- Job: roof and long sides of a hanging fan filter unit; carries all 48 kg and must hold four times that.
- Datum: roof's top centre; x along, y rearward, depth down (mm).
- Footprint 1175×575 including 1 mm end panels; hinged tray below depth 230. End panels' M4 screws: y 0/±267 at depth 37, y ±267 at 199.
- Hangers' M6 screws: x ±405/±521, y ±241, with nuts in 1.5 mm backing pieces.
- A 355 mm fan wheel lifts out centrally; its guard has M4 screws ±100 along each side, 202 from centre.
- Fan deck's 4 mm rivets: x 0/±85, depth 185.
- Rear hinges' 4 mm rivets: x 0/±565, each ±11, depth 216.
- Front latches' 3.2 mm rivets: x ±567, depths 196/212; 250 N each.
- Mains inlet cut-out: 27.5×47.5, x −550, y 175.
- Inside: cross walls at x −495/530; seal frame at the bottom.
- Wiped with isopropanol; 600 a year.

The hangers pull on the roof, while deck, hinges and latches load the sides. I make all three faces one folded piece, so that load runs round a bend and not through a seam.

It is 1 mm 304 sheet, laser-cut and folded on a press brake with a 1 mm inside radius. Bare stainless stands the wiping and has no paint to shed. At 600 a year this needs no dedicated tool.

- **Fan opening:** 365 mm leaves 5 mm all round the wheel.
- **Ends:** the sides return 32 mm and the roof turns down 50 mm. These flats carry the end panels' nuts; the middle screw lies 13 mm from its flange's edge. Gaps of 1 mm part the roof's flange from the side returns.
- **Hanger holes:** an M6 clinch nut needs 1.4 mm of sheet. The roof therefore has plain 6.6 mm holes, and the nuts sit in the backing pieces.
- **Guard and panel holes:** 5.4 mm, for M4 clinch nuts.

CAD program (CadQuery, mm):

```python
"""Shell. Heights count up from the hinged tray's underside, so the roof's top lies at z = 330 and depth is 330 - z."""

import math

import cadquery as cq

LENGTH, WIDTH, HEIGHT, SEAM = 1175, 575, 330, 100
END, SIDE = LENGTH / 2, WIDTH / 2
THIN = 1
SIDE_FLANGE = 32
TOP_FLANGE = 50
END_SCREW_Y, END_SCREW_LOW, END_SCREW_HIGH = 267, 131, 293
END_SCREWS = [(0, END_SCREW_HIGH)] + [(y, z) for y in (-END_SCREW_Y, END_SCREW_Y) for z in (END_SCREW_LOW, END_SCREW_HIGH)]
BRACKET_X = 463
BRACKET_Y = 241
BRACKET_PITCH = 116
CLEAR = {3: 3.4, 4: 4.5, 5: 5.5, 6: 6.6}
CLINCH = {3: (4.2, 6.3, 1.5), 4: (5.4, 7.9, 2), 5: (6.4, 8.7, 2), 6: (8.7, 11, 4)}  # shank, body, height
RIVET, SMALL_RIVET, RIVET_PLAY = 4, 3.2, 0.1
JIG_PLAY = 0.2  # where a rivet passes two sheets that are welded together
DECK_RIVET_Z, DECK_RIVET_PITCH = 145, 85
FAN_OPENING = 365
RETAINER_AT = 202
RETAINER_PITCH = 200
LATCH_X = 567
LATCH_Z = 109
LATCH_HOLES = (-9, -25)
HINGE_XS = (-565, 0, 565)
HINGE_HOLE = 14
HINGE_PITCH = 22
INLET_AT, INLET_CUT = (-550, 175), (27.5, 47.5)  # IEC 60320 C14, in the roof
BOTH = (-1, 1)


def flange(corner, out, up, length, height, t):
    """A square bend and its leg, about the middle of the outer corner line."""
    plane = cq.Plane(corner, xDir=out, normal=cq.Vector(out).cross(cq.Vector(up)))
    c = math.sqrt(0.5)
    return (
        cq.Workplane(plane)
        .moveTo(-2 * t, 0)
        .threePointArc((-2 * t + 2 * t * c, 2 * t - 2 * t * c), (0, 2 * t))
        .lineTo(0, height)
        .lineTo(-t, height)
        .lineTo(-t, 2 * t)
        .threePointArc((-2 * t + t * c, 2 * t - t * c), (-2 * t, t))
        .close()
        .extrude(length / 2, both=True)
    )


DECK_RIVETS = [(k * DECK_RIVET_PITCH, DECK_RIVET_Z) for k in (-1, 0, 1)]
LATCH_RIVETS = [(s * LATCH_X, LATCH_Z - x) for s in BOTH for x in LATCH_HOLES]
UPPER_RIVETS = [(x + s * HINGE_PITCH / 2, SEAM + HINGE_HOLE) for x in HINGE_XS for s in BOTH]

end = END - THIN

# roof
shell = (
    cq.Workplane("XY", origin=(0, 0, HEIGHT))
    .rect(2 * end - 4 * THIN, WIDTH - 4 * THIN)
    .circle(FAN_OPENING / 2)
    .extrude(-THIN)
)

# walls and flanges
for s in BOTH:
    shell = shell.union(flange((0, s * SIDE, HEIGHT), (0, s, 0), (0, 0, -1), 2 * end - 4 * THIN, HEIGHT - SEAM, THIN))
    shell = shell.union(flange((s * end, 0, HEIGHT), (s, 0, 0), (0, 0, -1), WIDTH - 2 * SIDE_FLANGE - 2, TOP_FLANGE, THIN))
    for e in BOTH:
        corner = (e * end, s * SIDE, (HEIGHT + SEAM - 3) / 2)
        shell = shell.union(flange(corner, (e, 0, 0), (0, -s, 0), HEIGHT - SEAM - 3, SIDE_FLANGE, THIN))

# holes in the roof: hatch, brackets, inlet
shell = (
    shell
    .rarray(2 * RETAINER_AT, RETAINER_PITCH, 2, 2).circle(CLINCH[4][0] / 2).cutBlind(-2 * THIN)
    .rarray(RETAINER_PITCH, 2 * RETAINER_AT, 2, 2).circle(CLINCH[4][0] / 2).cutBlind(-2 * THIN)
    .rarray(2 * BRACKET_X - BRACKET_PITCH, 2 * BRACKET_Y, 2, 2).circle(CLEAR[6] / 2).cutBlind(-2 * THIN)
    .rarray(2 * BRACKET_X + BRACKET_PITCH, 2 * BRACKET_Y, 2, 2).circle(CLEAR[6] / 2).cutBlind(-2 * THIN)
    .pushPoints([INLET_AT]).rect(*INLET_CUT).cutBlind(-2 * THIN)
)

# holes in the ends, the sides, the back and the front
panel_screws = cq.Workplane("YZ").pushPoints(END_SCREWS).circle(CLINCH[4][0] / 2).extrude(END + THIN, both=True)
deck_rivets = cq.Workplane("XZ").pushPoints(DECK_RIVETS).circle((RIVET + JIG_PLAY) / 2).extrude(SIDE + THIN, both=True)
upper_rivets = cq.Workplane("XZ").pushPoints(UPPER_RIVETS).circle((RIVET + JIG_PLAY) / 2).extrude(-(SIDE + THIN))
latch_rivets = cq.Workplane("XZ").pushPoints(LATCH_RIVETS).circle((SMALL_RIVET + RIVET_PLAY) / 2).extrude(SIDE + THIN)

result = shell.cut(panel_screws).cut(deck_rivets).cut(upper_rivets).cut(latch_rivets)
```
